- Guides and shields the worm that moves a reel's line guide to and fro.
- Datum: worm axis and the floor of the frame's handle side, z toward the palm side.
- The frame has a 10 mm bore in line through both sides, from z = 0 to 6.5 and from 46.5 to 50.85, where it ends in a step. Between them is an open window.
- Inside, a 7 mm worm turns in two plastic bushes, pressed into the tube's ends: 8 mm outside, 3.5 mm long. The palm-side bush also has a flange, 9.8 mm across and 0.8 mm thick, which lies between the tube's end and the frame's step and keeps the tube from sliding further in.
- The line guide slides on the outside, on a liner of about 10.05 mm bore. Its pawl, 4.4 mm thick, reaches the worm from below and travels 28.6 mm, centred on z = 26.5.
- A 0.8 mm plate is screwed on the floor at z = 0. Its straight edge runs 3.6 mm below the axis. It must hold the tube against turning and sliding; with plate and pawl removed, the tube draws out for cleaning.
- Salt water; 12,000 a year.

The tube must slide out by hand after a season in salt water, yet guide a sliding part. I turn it from 6061-T6, mill the slot and anodise it, which also hardens the surface that the guide runs on.

It is 9.96 mm across, a slip fit in the frame's 10 mm bore, with an 8 mm bore for the bushes. At 50.8 mm long it sits in both sides of the frame.

The slot faces down, so water runs out. It is 5 mm wide and 35 mm long, which leaves the pawl about 1 mm at each end of its travel.

At the handle end a flat step is cut 3.5 mm below the axis. The plate lies in that step: its edge, 0.1 mm away, stops the tube turning, and its face stops it sliding out. So the tube needs no screw of its own.

The part in FreeCAD (millimetres):

```python
"""Tube.

The worm axis is the Z axis, and Y points up. Z runs toward the handle, opposite to the brief's z, and the frame's floor is at z = -2.
"""

import FreeCAD as App
import Part
from FreeCAD import Vector

mid_z = -28.5
floor_z = -2
bearing_plate_t = 0.8
tube_d, tube_bore, tube_ends, tube_slot = 10, 8, (-52, floor_z + bearing_plate_t), 5
key_y, key_z = -3.5, floor_z - 0.15  # the bearing plate lies in a step of the tube, which then can neither turn nor slide out
worm_lead = 6
worm_turns = 5
stroke = worm_lead * worm_turns

tube_profile = [  # a slip fit: with the pawl and the bearing plate off, it draws out with the worm
    (tube_bore / 2, tube_ends[0]), (4.7, tube_ends[0]), (tube_d / 2 - 0.02, tube_ends[0] + 0.3), (tube_d / 2 - 0.02, tube_ends[1]), (tube_bore / 2, tube_ends[1])]

slot_r = tube_slot / 2
slot_z0, slot_z1 = mid_z - stroke / 2, mid_z + stroke / 2  # centres of the slot's round ends
a, b = Vector(slot_r, 0, slot_z0), Vector(slot_r, 0, slot_z1)
c, d = Vector(-slot_r, 0, slot_z1), Vector(-slot_r, 0, slot_z0)
slot_wire = Part.Wire([
    Part.LineSegment(a, b).toShape(),
    Part.Arc(b, Vector(0, 0, slot_z1 + slot_r), c).toShape(),
    Part.LineSegment(c, d).toShape(),
    Part.Arc(d, Vector(0, 0, slot_z0 - slot_r), a).toShape(),
])
slot = Part.Face(slot_wire).extrude(Vector(0, -tube_d, 0))
step = Part.makeBox(tube_d, tube_d, tube_d, Vector(-tube_d / 2, key_y - tube_d, key_z))

points = [Vector(x, 0, z) for x, z in tube_profile]
profile = Part.Face(Part.makePolygon(points + points[:1]))
tube = profile.revolve(Vector(0, 0, 0), Vector(0, 0, 1), 360).cut(slot).cut(step)

result = tube
Part.show(result)
```
